In the welded frame of an AGV drive unit, two walls each hold one pivot pin, from which the load comes in. Heights are from the pin's axis.
- The wall stands on a base plate, 195 below, between side plates 456 apart. Their tops, 84 up, are the rocking stops, so the wall must stay lower.
- Pin: 80, put in from outside. Its 124 head is held by four M8 screws on a 102 circle.
- A bush flange, 120 across, rubs on the inner face.
- Load: up to 138 kN down, 30 mm inside the inner face; 29 kN along the pin.
- Cables of 19 and 8 mm pass through the wall, with room for plugs and a hand. Their clips are on the inner face: M6 at (±20, −162) and (20, −120).
- 240 a year.

The pin overhangs, so its load tips the wall as well as bending it: 138 kN, 53 mm from the wall's middle, is 7.3 kN m. That calls for thickness and a long grip on the pin, so the wall is 50 mm S355, flame cut and welded on three sides.

It is 263 high and ends 68 up, 16 below the stops.

A window of 110 × 170 on each side of the pin lets cables and hands through. The strip below it is 45 high. Half of the 69 kN shear bends it by 34.5 × 55 = 1.9 kN m, or 112 MPa, and the wall's own bending adds about 20. Tipping and thrust come on top, so the wall needs a proof load. The corners have R20. Left sharp, the windows' flame-cut edges can cut a hand or a cable's jacket, so they are ground to a 1 mm chamfer all round on both faces before the frame is painted.

The pin's 80 bore and the faces round it, each sunk 2 deep, are cut after welding and stress relief. So both walls' pins are in line and the bush runs on a true face.

The part in CadQuery (millimetres):

```python
"""Cross wall. y is the height above the floor, z points outward."""

import cadquery as cq

PITCH = {4: 0.7, 5: 0.8, 6: 1, 8: 1.25, 10: 1.5, 12: 1.75, 16: 2}
TAP_DRILL = {4: 3.3, 5: 4.2, 6: 5, 8: 6.8, 10: 8.5, 12: 10.2, 16: 14}
LEAD_IN = 1
BASE_Z = 50
BASE_T = 35
BASE_TOP = BASE_Z + BASE_T
WINDOW_R = 40
SIDE_X = 228
CROSS_T = 50
CROSS_TOP = 348
CROSS_WINDOW, CROSS_WINDOW_AT = (110, 170), (140, 215)
WINDOW_CHAMFER = 1  # hands and cables pass over these edges
SEAT_DEPTH = 2
THRUST_SEAT_D = 124
PIN_SEAT_D = 126
PIVOT_Z = 280
PIN_D = 80
PIN_SCREW_R = 51
CLIP_X = 20
POWER_CLIP_Z = 118
SIGNAL_CLIP_Z = 160


def drill_depth(d, depth):
    return depth + 2 * PITCH[d]


def tapped(places, d, depth, into=-1):
    """Tapped holes to cut at the places; into is the way into the metal along z."""
    thread = places.circle(d / 2).extrude(into * depth)
    drill = places.circle(TAP_DRILL[d] / 2).extrude(into * drill_depth(d, depth))
    return thread.union(drill)


CLIP_HOLES = [(CLIP_X, POWER_CLIP_Z), (CLIP_X, SIGNAL_CLIP_Z), (-CLIP_X, POWER_CLIP_Z)]  # the last is used in the rear wall

windows = (
    cq.Workplane("XY")
    .pushPoints([(side * CROSS_WINDOW_AT[0], CROSS_WINDOW_AT[1]) for side in (-1, 1)])
    .rect(*CROSS_WINDOW)
    .extrude(CROSS_T)
    .edges("|Z")
    .fillet(WINDOW_R / 2)
)
inside_outline = cq.selectors.BoxSelector(
    (1 - SIDE_X, BASE_TOP + 1, -1), (SIDE_X - 1, CROSS_TOP - 1, CROSS_T + 1)
)
part = (
    cq.Workplane("XY")
    .center(0, (BASE_TOP + CROSS_TOP) / 2)
    .rect(2 * SIDE_X, CROSS_TOP - BASE_TOP)
    .extrude(CROSS_T)
    .cut(windows)
    .faces("|Z")
    .edges(inside_outline)  # on both faces
    .chamfer(WINDOW_CHAMFER)
)

# pivot pin: a seat on each face, the bore and its lead-in
pin_seat = cq.Workplane("XY", origin=(0, PIVOT_Z, CROSS_T - SEAT_DEPTH))
part = (
    part.cut(pin_seat.circle(PIN_SEAT_D / 2).extrude(SEAT_DEPTH))
    .cut(cq.Workplane("XY", origin=(0, PIVOT_Z, 0)).circle(THRUST_SEAT_D / 2).extrude(SEAT_DEPTH))
    .cut(pin_seat.circle(PIN_D / 2).extrude(-CROSS_T))
    .edges("%CIRCLE")
    .filter(lambda e: abs(e.radius() - PIN_D / 2) < 0.01 and e.Center().z > CROSS_T / 2)
    .chamfer(LEAD_IN)
)

part = part.cut(tapped(pin_seat.polarArray(PIN_SCREW_R, 45, 360, 4), 8, 20))
part = part.cut(tapped(cq.Workplane("XY").pushPoints(CLIP_HOLES), 6, 17, into=1))

result = part
```
